Under some of a drone's motor mounts a tube hangs down with a spray nozzle at its end. This piece joins that tube to the mount's cover. Heights count from the cover's underside.

- Cover: 3 mm aluminium with a 10.3 mm hole.
- Hanging tube: 15 mm outside, its upper end 18 mm below the cover. It stays in for good.
- A 6 mm hose runs from inside the mount down through the middle.
- The nozzle's tip is 205 mm below the cover. Crop may pull it sideways with 20 N.
- Room above the cover: 22 mm across and 15 mm high.
- The piece must come off the cover for repair.
- Wet with crop chemicals daily. 4,800 a year.

The hose has to pass through the fastening itself, so the top is a hollow M10 x 1 stud with a 6.5 mm bore. The fine thread leaves more wall than a coarse one. The stud is 9 mm long: 3 mm for the cover, 5 mm for a thin nut and 1 mm over.

The crop's pull gives 20 N x 205 mm = 4.1 N m at the cover. The weakest section is the thread relief, 8.6 mm outside, with a modulus of 42 mm³. It sees 97 MPa, which 6061-T6 bears. An 18 mm shoulder spreads the load on the cover.

Below, a 15.1 mm bore takes the tube over 30 mm, enough for a bonded joint, and its floor sets the tube's height. The whole piece is round, so it is turned from bar and then anodised with masked areas.

The part in CadQuery (millimetres):

```python
"""Drop socket."""

import cadquery as cq

GLUE_GAP = 0.1                      # on the diameter of a bonded seat
LEAD_IN = 0.5
DROP_THREAD = 10
DROP_STUD_L = 9
DROP_RELIEF = 1.6
DROP_HOSE_BORE = 6.5
DROP_SOCKET_D = 18
DROP_SOCKET_L = 48
DROP_GRIP = 30
DROP_D = 15


def profile(*points):
    """Half section of a round piece, as (diameter, z)."""
    return cq.Workplane("XZ").polyline([(d / 2, z) for d, z in points]).close()


bore, c, end = DROP_D + GLUE_GAP, LEAD_IN, -DROP_SOCKET_L
socket = profile(
    (DROP_HOSE_BORE, DROP_STUD_L - c),
    (DROP_HOSE_BORE + 2 * c, DROP_STUD_L),
    (DROP_THREAD - 1.2, DROP_STUD_L),
    (DROP_THREAD, DROP_STUD_L - 0.6),
    (DROP_THREAD, DROP_RELIEF),
    (DROP_THREAD - 1.4, DROP_RELIEF),
    (DROP_THREAD - 1.4, 0),
    (DROP_SOCKET_D, 0),
    (DROP_SOCKET_D, end + c),
    (DROP_SOCKET_D - 2 * c, end),
    (bore + 0.6, end),
    (bore, end + 0.3),
    (bore, end + DROP_GRIP),
    (DROP_HOSE_BORE, end + DROP_GRIP),
).revolve(360, (0, 0), (0, 1))

result = socket
```
